Under a farm drone's hopper, this part leads granules of 1 to 5 mm to two feed screws, 70 mm across, that push them rearward; the screws' axes lie at x = ±90, z = 0, and y runs rearward from the hopper's middle. The hopper's neck, 254 x 198 mm, ends at z = 51 and has M5 nuts in its front and rear faces at x = ±90, z = 75; in front, each 14 mm shaft needs a 28 x 8 mm bearing from y = -119 and a 24 x 7 mm seal, and its gearmotor is screwed on at y = -119, 27 mm to each side, with a cover at (±40, 42). At the rear an outlet plate with 80.2 mm collars lies at y = 160; its hollow screw posts at (±22, 48) and (±119, 48) end at y = 119, and a 12 mm sensor looks in at (-44, 30); peak torque is 5 N m a screw, and 4,000 are needed a year.

At 5 N m a screw pushes with up to 2π x 5/0.054 = 580 N if its pitch is 54 mm, so bearings and troughs belong in one stiff piece. I mould it in nylon with 30% glass, which fertiliser doesn't corrode.

Two troughs of 38 mm radius leave 3 mm round the screws. Between them the floor rises to a ridge whose sides stand 50° from level, so nothing stays lying there. The floor and side walls are 3 mm thick; the end walls, which taper for the mould's core, grow from 3 mm at the top to 4.1 mm at the bottom. The walls slip up round the hopper's neck, and four lugs carry the piece on the neck's nuts.

In front, round bosses 16 mm long hold bearing and seal in line. Their seats are bored after moulding, because shrinkage would spoil a press fit. At the rear, two spouts with a 74 mm bore run back to the plate and enter its collars. Bosses for 4.2 mm tapping screws stand on both end walls, which two slides in the mould form.

CAD program (CadQuery, mm):

```python
"""Feeder housing. The screws' axes lie at z = 150 here, so every z is 150 more than in the brief."""

import math
import cadquery as cq


def sin(degrees):
    return math.sin(math.radians(degrees))


def cos(degrees):
    return math.cos(math.radians(degrees))


def tan(degrees):
    return math.tan(math.radians(degrees))


def polar(r, degrees):
    return r * cos(degrees), r * sin(degrees)


def both_sides(half):
    """An outline from its +x half."""
    return [*half, *[(-c[0], *c[1:]) for c in reversed(half) if c[0]]]


Y = cq.Vector(0, 1, 0)
SIDES = (1, -1)
CLEAR = {3: 3.4, 4: 4.5, 5: 5.5, 6: 6.6, 8: 8.2}  # clearance holes by thread
PILOT = {2.9: 2.3, 4.2: 3.3}  # pilot holes by tapping screw
DRAFT = 1
RIB_ROOT_R = 0.8
LEAD_IN = 0.8
WING_HALF = 99
NECK = (254, 2 * WING_HALF)
LUG_X, LUG_Z = 90, 225
AUGER_X = 90
AUGER_Z = 150
AUGER_SHAFT_D, AUGER_BEARING, AUGER_SEAL = 14, (12, 28, 8), (14, 24, 7)  # 6001 behind a lip seal
TROUGH_R, TROUGH_HALF, TROUGH_TOP, TROUGH_WALL, OUTLET_D = 38, 103, 213, 3, 74
DRIVE_Y = -119
DRIVE_EAR = 27
AUGER_SEAT_D = AUGER_BEARING[1] - 0.04
FEEDER_WELLS = [(s * 40, 192) for s in SIDES]
PLATE_Y, PLATE_T, PLATE_WELLS = 163, 3, [(s * x, 198) for s in SIDES for x in (22, 119)]
OUTLET_Y = PLATE_Y - PLATE_T
LEVEL_AT = (-44, 180)
LEVEL_D = 12


def outline(corners):
    """A polygon of (x, y) or (x, y, corner radius)."""
    points = [c[:2] for c in corners]
    sketch = cq.Sketch().polygon([*points, points[0]])
    for x, y, radius in (c for c in corners if len(c) > 2):
        sketch = sketch.vertices(cq.selectors.NearestToPointSelector((x, y, 0))).fillet(radius).reset()
    return sketch


def post(foot, d, length, way, draft=0):
    """A round boss that narrows from its foot by the draft."""
    if draft:
        return cq.Solid.makeCone(d / 2, d / 2 - length * tan(draft), length, cq.Vector(foot), way)
    return cq.Solid.makeCylinder(d / 2, length, cq.Vector(foot), way)


def screw_boss(part, x, y, z, height, screw, way):
    top = cq.Vector(x, y, z) + way * height
    part = part.union(post((x, y, z), 2.3 * screw, height, way, DRAFT))
    return part.cut(post(top, PILOT[screw], min(height + 0.5, round(3.4 * screw)), -way))


def rims(part, centre):
    """The full circles about a point."""
    return part.edges("%CIRCLE").filter(lambda e: (e.Center() - cq.Vector(centre)).Length < 0.01)


def trough_section(radius, top=TROUGH_TOP):
    """Two troughs round the feed screws, steep outside and meeting in a ridge."""
    outer, inner = 2, 40
    dx, dz = polar(radius / sin((outer + inner) / 2), (inner - outer) / 2 - 90)
    x, z = AUGER_X + dx, AUGER_Z + dz
    return outline(both_sides([(0, z + x / tan(inner), 2), (x, z, radius), (x + (top - z) * tan(outer), top)]))


def along_trough(section):
    """A section over the whole length of the trough."""
    return cq.Workplane("XZ", origin=(0, TROUGH_HALF, 0)).placeSketch(section).extrude(2 * TROUGH_HALF)


def trough_room():
    inside = TROUGH_HALF - TROUGH_WALL
    ends = outline(both_sides([(inside - 1.3, LUG_Z - 130), (inside + 0.2, LUG_Z + 20)]))
    room = along_trough(trough_section(TROUGH_R, LUG_Z + 20)).intersect(
        cq.Workplane("YZ", origin=(-2 * AUGER_X, 0, 0)).placeSketch(ends).extrude(4 * AUGER_X)
    )
    # Round the front and the rear wall.
    return room.faces("<Y or >Y").edges().filter(lambda e: e.Center().z < LUG_Z).fillet(TROUGH_WALL / 2)


DRIVE_SCREWS = [(s * AUGER_X + t * DRIVE_EAR, AUGER_Z) for s in SIDES for t in SIDES]
BOSS_L = -DRIVE_Y - TROUGH_HALF

root, mouth = TROUGH_WALL / 2, OUTLET_Y - 0.3
outlets = (
    cq.Workplane("XZ", origin=(0, TROUGH_HALF, AUGER_Z))
    .rect(2 * NECK[0], 2 * OUTLET_D)
    .extrude(root)
)
for s in SIDES:
    foot = (s * AUGER_X, TROUGH_HALF, AUGER_Z)
    outlets = outlets.union(post(foot, OUTLET_D + 7, mouth - TROUGH_HALF, Y, 0.55))
    outlets = rims(outlets, foot).fillet(root)
    outlets = rims(outlets, (s * AUGER_X, mouth, AUGER_Z)).chamfer(LEAD_IN)
outlets = outlets.intersect(
    cq.Workplane("XZ").placeSketch(trough_section(TROUGH_R + TROUGH_WALL)).extrude(-PLATE_Y)
)

housing = along_trough(trough_section(TROUGH_R + TROUGH_WALL))
for s in SIDES:
    lug = [(s * LUG_X + x, *rest) for x, *rest in both_sides([(14, TROUGH_TOP), (9, LUG_Z + 9, 6)])]
    housing = housing.union(along_trough(outline(lug)))
    housing = housing.cut(post((s * LUG_X, -TROUGH_HALF, LUG_Z), CLEAR[5], 2 * TROUGH_HALF, Y))
housing = housing.cut(trough_room()).union(outlets)

for s in SIDES:
    x = s * AUGER_X
    foot = (x, -TROUGH_HALF, AUGER_Z)
    end = (x, DRIVE_Y, AUGER_Z)
    housing = housing.union(post(foot, AUGER_BEARING[1] + 6, BOSS_L, -Y, DRAFT))
    housing = rims(housing, foot).fillet(root)
    housing = (
        housing.cut(post(end, AUGER_SEAT_D, AUGER_BEARING[2], Y))  # seat of a 6001 bearing
        .cut(post(end, AUGER_SEAL[1], BOSS_L, Y))
        .cut(post(end, AUGER_SHAFT_D + 2, BOSS_L + 6, Y, DRAFT))
        .cut(post((x, TROUGH_HALF - 6, AUGER_Z), OUTLET_D, PLATE_Y - TROUGH_HALF + 6, Y, -0.55))
    )

for s, bosses in zip(SIDES, (PLATE_WELLS, DRIVE_SCREWS + FEEDER_WELLS)):
    for x, z in bosses:
        housing = screw_boss(housing, x, s * TROUGH_HALF, z, BOSS_L, 4.2, Y * s)
        housing = rims(housing, (x, s * TROUGH_HALF, z)).fillet(RIB_ROOT_R)
housing = housing.cut(post((LEVEL_AT[0], TROUGH_HALF, LEVEL_AT[1]), LEVEL_D + 0.4, 6, -Y, DRAFT))

result = housing
```
